- Upper case of a toy servo: bears the output gear and catches two gear pins. 20,000 a year; greased gears, indoors.
- Datum: output axis, z 0 at the joint with the middle case, which is 20 x 42 mm, centred at y -11.
- Output gear: wheel radius 8.6, upper face at z 4.3. Its 7 mm journal passes out through the top, with up to 50 N sideways.
- Pins: 1.5 mm, at y -11.35 and -20.75, ending at z 10; up to 60 N. The gears on them end at z 8.5.
- Four 1.7 mm screws from below at x ±7.7, y 7.7 and -29.7, ending at z 4.5.
- The middle case's tabs rise 2.6 mm inside the side walls, at y -5.4 and -25.4.
- Surrounding shells, centred at y -12: a 41 x 21 mm window, flush at z 10.9. Their end walls, 53 mm apart inside, have slots 18.4 x 2.7 mm centred at z 1.25 to hold the servo.

Bearing and pin holes must stay in line under load, so the case is stiff glass-filled PBT, which hardly swells in damp air. It is moulded and parted under the ears.

The output turns in a plain 7.1 mm bore. A raised boss lengthens it to 2.4 mm, of which the lead-in leaves 2.1, and 50 N then presses with 50 / (7.1 x 2.1) = 3.4 MPa. Two ribs end 0.1 mm above the gear's wheel and hold it down.

Each pin enters a blind 1.52 mm hole for 1.4 mm, so it can't climb out. Chamfers on hole and pin leave 0.9 mm of that to bear, so 60 N gives 60 / (1.5 x 0.9) = 44 MPa. The bosses round the holes stop 0.1 mm above the gears.

Ears 55 mm long and 2.5 mm thick reach into the shells' slots. The raised panel, 39.6 x 19.6 mm, fills the window. Four columns with 1.4 mm pilot holes take the screws, and four ribs meet the tabs lengthwise.

CAD program (build123d, mm):

```python
"""Servo top. Heights count from 29 mm below the brief's z 0: the joint with the middle case is HIGH_SEAM."""

import math
from build123d import *

DRAFT, CHAMFER = 0.5, 0.3
RUNNING = 0.1  # play of the gears on their pins and of the output's journals, all from precision tools
RIB_W = 1.2
SHELL_Y = -12
SERVO_W, SERVO_L, SERVO_Y, SERVO_WALL, SERVO_R = 20, 42, -11, 1.1, 1.2
SERVO_PANEL_L = 40
SERVO_TOP = 39.9
SERVO_BOSS_D = 12.4
SERVO_BOSS_H = 1.1
HIGH_SEAM = 29
SERVO_STEP = 38.2
SERVO_CEILING = SERVO_TOP - 1.3
EAR_L, EAR_W, EAR_T = 55, 18, 2.5
SERVO_SCREWS = [(sx * 7.7, SERVO_Y + sy * 18.7) for sx in (-1, 1) for sy in (-1, 1)]
SERVO_PILOT = 1.4
SERVO_COLUMN_D = 3.8
TAB_T = 1.1
TAB_L = 2.2
TAB_PLAY = 0.05
TAB_YS = (-5.4, -25.4)
MESHES = [(8, 46, 0.35, 0.4), (10, 44, 0.35, 0.35), (10, 32, 0.45, 0.3), (11, 27, 0.6, 0.25)]
CENTRES = [(pinion + wheel) * module / 2 - RUNNING / 2 for pinion, wheel, module, _ in MESHES]
MIDDLE_PIN_Y = -CENTRES[3]
END_PIN_Y = MIDDLE_PIN_Y - CENTRES[1]
GEAR_PIN_D, PIN_BOSS_D, END_FLOAT = 1.5, 3.8, 0.1  # teeth, pins and journals are greased
PINS_TOP = 39
GEARS_TOP = 37.5
OUTPUT_FACE = 6
OUTPUT_Z = 27.3
JOURNAL_D = 7
BASE = (Align.CENTER, Align.CENTER, Align.MIN)
ORIGIN = [(0, 0)]


def stand(shape, z, height, at, mode):
    with Locations(*[Location((x, y, z), (180 if height < 0 else 0, 0, 0)) for x, y in at]):
        add(shape, mode=mode)


def slab(length, width, z, height, at=ORIGIN, radius=0, draft=DRAFT, mode=Mode.ADD, nose=0):
    """Rectangular pads or pockets that start at z and narrow by the draft, upward or (negative height) downward; nose chamfers the free end."""
    with BuildPart() as pad:
        with BuildSketch():
            RectangleRounded(length, width, radius) if radius else Rectangle(length, width)
        extrude(amount=abs(height), taper=draft)
        if nose:
            chamfer(top_edges(pad), nose)
    stand(pad.part, z, height, at, mode)


def peg(d, z, height, at=ORIGIN, draft=DRAFT, mode=Mode.ADD, nose=0):
    """Round bosses or holes, drawn like slab; with a negative draft they widen."""
    with BuildPart() as boss:
        if draft:
            Cone(d / 2, d / 2 - abs(height) * math.tan(math.radians(draft)), abs(height), align=BASE)
        else:
            Cylinder(d / 2, abs(height), align=BASE)
        if nose:
            chamfer(top_edges(boss), nose)
    stand(boss.part, z, height, at, mode)


def pocket(*sizes, **more):
    slab(*sizes, **more, mode=Mode.SUBTRACT)


def bore(*sizes, **more):
    peg(*sizes, **more, mode=Mode.SUBTRACT)


def lead_in(d, z, way, at=ORIGIN, size=CHAMFER):
    """The chamfered mouth of holes that run from z upward (way 1) or downward (-1)."""
    bore(d + 2 * size, z, way * (size + 0.1), at, 45)


def top_edges(builder):
    return builder.edges().group_by(Axis.Z)[-1]


SERVO_MIDDLE = [(0, SERVO_Y)]
MIDDLE_PIN = [(0, MIDDLE_PIN_Y)]
END_PIN = [(0, END_PIN_Y)]
OUTPUT_FACE_Z = OUTPUT_Z + OUTPUT_FACE
ROOM_W = SERVO_W - 2 * SERVO_WALL
ROOM_L = SERVO_L - 2 * SERVO_WALL

low_ceiling, past_tab = SERVO_STEP - SERVO_WALL, (TAB_L + TAB_T) / 2 + TAB_PLAY
with BuildPart() as top:
    slab(SERVO_W, SERVO_L, HIGH_SEAM, SERVO_STEP - HIGH_SEAM, SERVO_MIDDLE, SERVO_R)
    slab(SERVO_W - 0.4, SERVO_PANEL_L - 0.4, SERVO_STEP, SERVO_TOP - SERVO_STEP, [(0, SHELL_Y)], SERVO_R)
    chamfer(top_edges(top), 0.3)
    slab(EAR_W, EAR_L, HIGH_SEAM, EAR_T, [(0, SHELL_Y)], 1)
    peg(SERVO_BOSS_D, SERVO_TOP, SERVO_BOSS_H)
    fillet(top_edges(top), 0.4)
    pocket(ROOM_W, ROOM_L, HIGH_SEAM, low_ceiling - HIGH_SEAM, SERVO_MIDDLE)
    pocket(ROOM_W - 0.8, SERVO_L - 10, low_ceiling, SERVO_CEILING - low_ceiling, SERVO_MIDDLE)
    peg(SERVO_COLUMN_D, HIGH_SEAM, low_ceiling - HIGH_SEAM, SERVO_SCREWS, -DRAFT)
    bore(SERVO_PILOT, HIGH_SEAM, 6, SERVO_SCREWS)
    lead_in(SERVO_PILOT, HIGH_SEAM, 1, SERVO_SCREWS)
    peg(PIN_BOSS_D, SERVO_CEILING, GEARS_TOP + END_FLOAT - SERVO_CEILING, MIDDLE_PIN + END_PIN)
    bore(GEAR_PIN_D + 0.02, GEARS_TOP, PINS_TOP + END_FLOAT - GEARS_TOP, MIDDLE_PIN + END_PIN, 0)
    lead_in(GEAR_PIN_D + 0.02, GEARS_TOP + END_FLOAT, 1, MIDDLE_PIN + END_PIN)
    # four ribs meet the middle case's tabs lengthwise, and two hold the output gear down
    slab(1.6, TAB_T, SERVO_CEILING, HIGH_SEAM - SERVO_CEILING, [(s * (ROOM_W / 2 - 0.1), y) for s in (-1, 1) for y in (TAB_YS[0] - past_tab, TAB_YS[1] + past_tab)], nose=CHAMFER)
    slab(4.8, RIB_W + 0.4, SERVO_CEILING, OUTPUT_FACE_Z + END_FLOAT - SERVO_CEILING, [(s * 6.9, 0) for s in (-1, 1)], nose=CHAMFER)
    bore(JOURNAL_D + RUNNING, SERVO_CEILING, SERVO_TOP + SERVO_BOSS_H - SERVO_CEILING, draft=0)
    lead_in(JOURNAL_D + RUNNING, SERVO_CEILING, 1)

result = top.part
```
